A long ball screw drives the imaging carriage of an X-ray table. Its far end turns in a bought bearing support, which stands on the side of a welded box-tube beam. The beam's raw face is neither flat nor parallel to the carriage's rails. This part gives the support a true seat.

- The support's foot is 80 mm across the screw and 20 mm along it, with two M6 screws 60 mm apart that reach 6 mm below the foot.
- The screw's axis lies 50 mm above the foot, and 58 mm from the beam's face.
- The seat must be parallel to the rails and in line with the seat of the motor bracket at the other end.
- The support must find its sideways position without measuring.
- The bearing floats, so it passes no thrust. A brake on the support adds 5 Nm about the screw.
- 150 a year.

The seat has to be true after welding, so it is machined last. A piece of 12 mm S235 flat bar, 90 × 50 mm, is welded to the beam. Its face is then milled down to 8 mm in the same job as the rails' seats. This removes the distortion from welding and puts the screw's axis at 8 + 50 = 58 mm from the beam.

Along one edge the milling leaves a shoulder 5 mm wide, 30 mm long and 4 mm high. It stands 40 mm from the centre line, half the width of the support's foot. The fitter pushes the support against it, and the screw is in line sideways.

Two M6 threads, 60 mm apart, go through the 8 mm. The screws use 6 mm of them. That is enough here, since the brake's 5 Nm over 60 mm pulls with only 83 N. The bar is 50 mm long for a foot of 20 mm, so the welds at its ends stay 15 mm clear of the foot.

The model, in build123d:

```python
"""Support bed."""

from collections import namedtuple
from build123d import *

BED_STOCK, BED_T = 12, 8  # the flat bar under the bearing support, as welded on and as milled
BallScrew = namedtuple("BallScrew", "d lead journal journal_long end end_long tip tip_long nut nut_long flange flange_t flats circle screw")
SCREW_25 = BallScrew(25, 5, 17, 48, 15, 22, 15, 20, 40, 50, 62, 10, 48, 51, 6)
Servo = namedtuple("Servo", "frame flange circle screw spigot shaft shaft_long")
SERVO_80 = Servo(80, 10, 90, 6, 70, 19, 35)
Kit = namedtuple("Kit", "screw servo high long wall slab bearing foot_x foot_z pins coupling end_wide end_x end_ear brake")
KIT_25 = Kit(SCREW_25, SERVO_80, 50, 125, 14, 14, 32, 30, (-48, -96), (-72,), 40, 80, 30, 34, 84)


def grid(us, vs):
    return [(u, v) for u in us for v in vs]


def both(size, centre=0):
    return (centre - size, centre + size)


def level(z, x=0, y=0):
    return Pos(x, y, z)


SAME = Location()


def on(plane, points, turn=SAME):
    return [plane * Pos(*point) * turn for point in points]


def span(x, y, z, mode=Mode.ADD):
    """A box between two values on each axis."""
    with Locations((sum(x) / 2, sum(y) / 2, sum(z) / 2)):
        Box(abs(x[1] - x[0]), abs(y[1] - y[0]), abs(z[1] - z[0]), mode=mode)


def bore(plane, points, d, depth):
    """Flat-bottomed holes that go into a face."""
    with Locations(*on(plane * Pos(0, 0, -depth / 2), points)):
        Cylinder(d / 2, depth, mode=Mode.SUBTRACT)


Bed = namedtuple("Bed", "wide ends edge edge_long holes")  # edge: of the shoulder that the support is pushed against, from the centre line; holes: by thread
SCREW_BED_WIDE = 90
SUPPORT_BED = Bed(SCREW_BED_WIDE, both(25), KIT_25.end_wide / 2, 30, {SCREW_25.screw: grid((0,), both(KIT_25.end_x))})
size = SUPPORT_BED

with BuildPart() as bed:
    span(size.ends, both(size.wide / 2), (0, BED_T))
    span(both(size.edge_long / 2), (size.edge, size.wide / 2), (BED_T, BED_STOCK))
    for d, holes in size.holes.items():
        bore(level(BED_T), holes, d, BED_T)

result = bed.part
```
